We need 20,000 a year of the part that holds a brush across one unit of an indoor 19-inch rack: 482.6 mm wide, 43.65 ±0.4 high, M6 screws on 465.1 x 31.75 centres, 450 between the posts, bonded by its screws, and removable forwards while cords stay plugged in. Measured from the middle of its front lower edge, a brush carrier 442 long and 6.5 high, hidden from the front, spans y = 1.9 (upper corner R1.2) to 18.5 rearward; it hangs from four 3 x 5 rivets at x = ±65 and ±195, y = 12.5, with flush 6 mm heads at 120 degrees, 1.5 of their length in the carrier and 2 rolled over. The brush, at least 430.5 long and drifting 2 endways, must overlap both sides of an opening of at least 380 x 30 by 2, whose upper edge takes 50 N at mid-width, upward or rearward.

An opening without a lower side lets cords stay plugged in, so two ears hang on one top rail. The rivets leave 5 − 2 − 1.5 = 1.5 mm for the sheet. Sheet and carrier take 8.0 mm of height; an 8.1 mm rail hides them and leaves 35.5 mm open.

Flat, that rail would see nearly 870 MPa from the rearward tug. A flange folded back to 18.5 mm cuts this to about 24 MPa, and the upward tug gives about 105 in plain bending, below DC01's 140 with the ears clamped. The flange also seats the carrier, and its countersinks keep the rivet heads flush. It is 448 mm long, to pass the posts. The 1.2 mm inside bend matches the carrier's corner, 0.4 mm further back.

A width of 422 mm leaves 2.2 mm of overlap with the shortest brush fully drifted. At 20,000 a year a progressive die pays. The frame is powder coated, with bare lands behind the 10 x 7 mm slots for bonding.

CAD program (OpenSCAD, mm):

```openscad
// Frame.

$fn = 96;

PANEL_W = 482.6;
PANEL_H = 43.6;  // over the powder it stays within the standard's 43.65 +-0.4
SLOT_PITCH_X = 465.1;
SLOT_PITCH_Z = 31.75;
SLOT_L = 10;  // for M6 or 10-32 rack screws
SLOT_W = 7;
WINDOW_W = 422;
WINDOW_H = 35.5;
EAR_R = 2.5;
WINDOW_R = 0.75;
FLANGE_L = 448;  // passes the 450 between the posts; its ends are lanced from the ears, a cut drawn without width
DEPTH = 18.5;
FLANGE_R = 2;
SHEET = 1.5;
BEND_R = 1.2;
BEND_Z = PANEL_H - SHEET - BEND_R;  // where the bend leaves the face
SEAT_Z = PANEL_H - SHEET;  // underside of the flange
RIVET_HEAD = 6;
RIVET_CONE = 120;
RIVET_COUNT = 4;
RIVET_PITCH = 130;
RIVET_Y = 12.5;
RIVET_XS = [for (i = [0 : RIVET_COUNT - 1]) (i - (RIVET_COUNT - 1) / 2) * RIVET_PITCH];
FLANGE_HOLE = 3.3;

eps = 0.01;

module slot(length, width) {
    hull()
        for (side = [-1, 1])
            translate([side * (length - width) / 2, 0])
                circle(d = width);
}

module face_outline() {
    offset(r = EAR_R) offset(delta = -EAR_R)
        offset(r = -WINDOW_R) offset(delta = WINDOW_R)
            difference() {
                translate([-PANEL_W / 2, 0])
                    square([PANEL_W, PANEL_H]);
                // window
                translate([-WINDOW_W / 2, -EAR_R])
                    square([WINDOW_W, WINDOW_H + EAR_R]);
            }
}

// face: two slotted ears and the rail
module face() {
    translate([0, SHEET, 0])
        rotate([90, 0, 0])
            linear_extrude(SHEET)
                difference() {
                    face_outline();
                    for (x = [-1, 1], z = [-1, 1])
                        translate([x * SLOT_PITCH_X / 2, PANEL_H / 2 + z * SLOT_PITCH_Z / 2])
                            slot(SLOT_L, SLOT_W);
                    // above the bend
                    translate([-FLANGE_L / 2, BEND_Z])
                        square([FLANGE_L, PANEL_H]);
                }
}

function bend_arc(r, angles) =
    [for (a = angles) [SHEET + BEND_R - r * cos(a), BEND_Z + r * sin(a)]];

// bend along the top of the rail, running out into the flange
module bent_sheet() {
    step = 360 / $fn;
    rotate([90, 0, 90])
        linear_extrude(FLANGE_L, center = true)
            polygon(concat(
                [[0, BEND_Z - eps]],
                bend_arc(BEND_R + SHEET, [0 : step : 90]),
                [[DEPTH, PANEL_H], [DEPTH, SEAT_Z]],
                bend_arc(BEND_R, [90 : -step : 0]),
                [[SHEET, BEND_Z - eps]]
            ));
}

module flange_corner() {
    translate([FLANGE_L / 2 - FLANGE_R, DEPTH - FLANGE_R, SEAT_Z - eps])
        linear_extrude(SHEET + 2 * eps)
            difference() {
                square(FLANGE_R + eps);
                circle(r = FLANGE_R);
            }
}

// countersunk from z = 0 down
module rivet_hole() {
    slope = tan(RIVET_CONE / 2);
    cone_h = RIVET_HEAD / 2 / slope;
    translate([0, 0, -SHEET - eps])
        cylinder(d = FLANGE_HOLE, h = SHEET + 2 * eps);
    translate([0, 0, -cone_h])
        cylinder(r1 = 0, r2 = RIVET_HEAD / 2 + eps * slope, h = cone_h + eps);
}

// flange with the rivet holes
module flange() {
    difference() {
        bent_sheet();
        for (side = [0, 1])
            mirror([side, 0, 0])
                flange_corner();
        for (x = RIVET_XS)
            translate([x, RIVET_Y, PANEL_H])
                rivet_hole();
    }
}

union() {
    face();
    flange();
}
```
